When a robot's turret overruns its range, a lug on it must be caught at the rear of the base. One piece does this for both directions; we need 400 a year. It must bear the drive's full push of 1800 N m, and may bend in a crash at speed, as long as it can be changed.

Datum: a milled recess in the base, 104.1 × 28 mm and 3 mm deep, its middle 195 mm behind the turning axis, with M8 holes at 27 and 43 mm to each side. The lug is 22 mm wide, and its underside passes 31 mm above the recess floor. It must stop with its middle 10.5° short of dead rear, from either side, touching at 194 mm radius and 52 mm above the recess floor. Bought buffers go between: 20 mm across, 10 mm thick, on M6 × 8 studs. The turret's skirt turns at 181.5 mm radius.

The push is 1800 / 0.194 = 9.3 kN at 52 mm height. I cut the profile by laser from 20 mm S355 plate: a long foot, a narrow neck and a head. At 20 mm thick, centred on the recess, it clears the skirt by 3.5 mm.

The neck is 18 mm wide. Where its root radius begins, 29 mm below the push, the stress is 9300 × cos 10.5° × 29 / (20 × 18² / 6) = 246 MPa. The push comes at 10.5° to the plate, so it also bends the neck across its thickness, which adds 9300 × sin 10.5° × 29 / (18 × 20² / 6) = 41 MPa. The worst corner bears 287 MPa, and S355 of this thickness yields at 345 MPa. So it holds the drive but yields first in a crash, ahead of the base.

The foot is 104 mm long and 18 mm high; its ends are milled to fit the recess and take the side thrust. The head's flanks are milled at 10.5°, so each buffer meets the lug squarely, and are tapped M6 for the studs. Tumbling breaks the edges, and blackening is enough indoors.

CAD program (build123d, mm):

```python
"""Stop block. Its flanks stand square to the turret's lug, and carry the buffers.

The block is drawn from the middle of its sole, at its rear face: x along the recess, y up, z toward the turning axis.
STOP_1_PAD, the recess floor, and the joints are placed from the turning axis at the base's underside: y to the rear, z up.
"""

import math
from typing import NamedTuple
from build123d import *

CUT = Mode.SUBTRACT
METRIC = {3: (0.5, 3.4, 5.5, 2.5), 4: (0.7, 4.5, 7, 3), 5: (0.8, 5.5, 8.5, 4), 6: (1, 6.6, 10, 5),
          8: (1.25, 9, 13, 6), 10: (1.5, 11, 16, 8), 12: (1.75, 13.5, 18, 10)}


def across(x, y=0, z=0, way=1):
    """A plane square to x; drawn on with (y, z) when it looks toward +x."""
    return Plane((x, y, z), x_dir=(0, 1, 0), z_dir=(way, 0, 0))


def along(y, x=0, z=0, way=1):
    """A plane square to y; drawn on with (x, z) when it looks forward."""
    return Plane((x, y, z), x_dir=(1, 0, 0), z_dir=(0, -way, 0))


def level(z, x=0, y=0, way=1):
    return Plane((x, y, z), x_dir=(1, 0, 0), z_dir=(0, 0, way))


def point(frame, x=0, y=0, z=0):
    return [round(c, 3) for c in (frame * Pos(x, y, z)).position]


def corners(u, v):
    return [(u, v), (-u, v), (-u, -v), (u, -v)]


def contour(points):
    """A closed outline through (u, v), or (u, v, radius) where the corner is rounded."""
    spots, runs = [Vector(*p[:2]) for p in points], []
    for k, p in enumerate(points):
        here = spots[k]
        if len(p) == 2:
            runs.append([here])
            continue
        back, on = (spots[k - 1] - here).normalized(), (spots[(k + 1) % len(spots)] - here).normalized()
        half = math.radians(back.get_angle(on)) / 2
        crown = here + (back + on).normalized() * (p[2] / math.sin(half) - p[2])
        runs.append([here + back * p[2] / math.tan(half), crown, here + on * p[2] / math.tan(half)])
    return joined(runs)


def joined(runs):
    """A face bounded by corners and three-point arcs, with straight lines between them."""
    edges = []
    for run, following in zip(runs, runs[1:] + runs[:1]):
        if len(run) == 3:
            edges.append(Edge.make_three_point_arc(*run))
        if (following[0] - run[-1]).length > 1e-6:
            edges.append(Edge.make_line(run[-1], following[0]))
    face = Face(Wire(edges))
    return face if face.normal_at().Z > 0 else -face


def oblong(w, h, r, u=0, v=0):
    return contour([(u + a, v + b, r) for a, b in corners(w / 2, h / 2)])


def raised(face, plane, height, mode=Mode.ADD, taper=0):
    """Extrudes an outline from a plane, with draft if asked; a negative height goes behind it."""
    if not taper:
        return extrude(plane * face, abs(height), plane.z_dir * math.copysign(1, height), mode=mode)
    solid = Solid.extrude_taper(face, (0, 0, abs(height)), taper)
    return add(plane * (solid if height > 0 else solid.mirror(Plane.XY)), mode=mode)


class Bolts(NamedTuple):
    """A screwed joint: a place for each screw on the joint face, looking toward its head; thread, length and grip."""
    places: list
    m: int
    length: float
    grip: float

    @property
    def tapped(self):
        return math.ceil(self.length - self.grip + 2 * METRIC[self.m][0])

    @property
    def drilled(self):
        return math.ceil(self.tapped + 2.5 * METRIC[self.m][0])

    def within(self, frame):
        """The same joint in the coordinates of a piece that stands at frame."""
        return self._replace(places=[frame.inverse() * p for p in self.places])

    def offset(self, height):
        return self._replace(places=[p * Pos(0, 0, height) for p in self.places])

    def heads(self, link=Location()):
        return [link * p * Pos(0, 0, self.grip) for p in self.places]

    def threads(self, depth=None):
        return [{"male": False, "d": self.m, "pitch": METRIC[self.m][0], "from": point(p), "to": point(p, z=-(depth or self.tapped))} for p in self.places]


def bolts(face, spots, m, length, grip, way=1):
    """Screws at spots of a face; with way -1 their heads lie behind it."""
    return Bolts([face.location * Pos(u, v) * Rot(90 - 90 * way, 0, 0) for u, v in spots], m, length, grip)


def holes(points, places):
    hole = Solid.revolve(Plane.XZ * contour(points), 360, Axis.Z)
    add([place * hole for place in places], mode=CUT)


def tap(joint, through=0):
    """Tapped holes under a joint: blind, with the drill's point, or through a wall."""
    r, core = joint.m / 2, (joint.m - METRIC[joint.m][0]) / 2
    blind = [(r, -joint.tapped), (core, -joint.tapped), (core, -joint.drilled), (0, -joint.drilled - core * math.tan(math.radians(20)))]
    holes([(0, 0), (r, 0), *([(r, -through), (0, -through)] if through else blind)], joint.places)


def clear(joint, sink=0, sink_d=None, below=0):
    """Clearance holes through the grip, with a counterbore of that depth above it."""
    r, head = METRIC[joint.m][1] / 2, (sink_d or METRIC[joint.m][2] + 2) / 2
    top = [(head, joint.grip), (head, joint.grip + sink)] if sink else []
    holes([(0, -below), (r, -below), (r, joint.grip), *top, (0, joint.grip + sink)], joint.places)


BOX_H = 178
LUG_W = 22
BUFFER, BUFFER_STUD = (20, 10), (6, 8)
STOP_1_T, STOP_1_FOOT, STOP_1_NECK, STOP_1_HEAD = 20, (104, 18), 18, (38, 66)  # foot: length and height; head: from and to
STOP_1_R, STOP_1_ANGLE, STOP_1_RISE = 194, 10.5, 52  # the lug meets a buffer so far from the rear, at this radius and height
STOP_1_PAD = level(BOX_H - 3, 0, 195)
STOP_1 = STOP_1_PAD.location * along(STOP_1_T / 2).location
STOP_1_BOLTS = Bolts([Rot(0, 0, -way * STOP_1_ANGLE) * across(-way * (LUG_W / 2 + BUFFER[1]), STOP_1_R, STOP_1_PAD.origin.Z + STOP_1_RISE, way).location for way in (1, -1)], *BUFFER_STUD, 0)
STOP_FOOT_BOLTS = bolts(STOP_1_PAD, [(x, 0) for x in (-43, -27, 27, 43)], 8, 35, STOP_1_FOOT[1])


def stop_outline(head, stock=0):
    """Foot, neck and head of the stop, with stock on the foot's sole and ends."""
    (length, height), (chin, top) = STOP_1_FOOT, STOP_1_HEAD
    side = [(length / 2 + stock, -stock), (length / 2 + stock, height), (STOP_1_NECK / 2, height, 5), (STOP_1_NECK / 2, chin - 4, 3), (head / 2, chin + 2), (head / 2, top)]
    return contour(side + [(-u, *rest) for u, *rest in side[::-1]])


STOP_1_BLANK = 36  # the head's width before its flanks are milled

with BuildPart() as block:
    raised(stop_outline(STOP_1_BLANK), Plane.XY, STOP_1_T)
    seats = STOP_1_BOLTS.within(STOP_1)
    for place in seats.places:
        raised(oblong(40, 40, 1), Plane(place), 10, CUT)
    tap(seats)
    clear(STOP_FOOT_BOLTS.within(STOP_1))

result = block.part
```
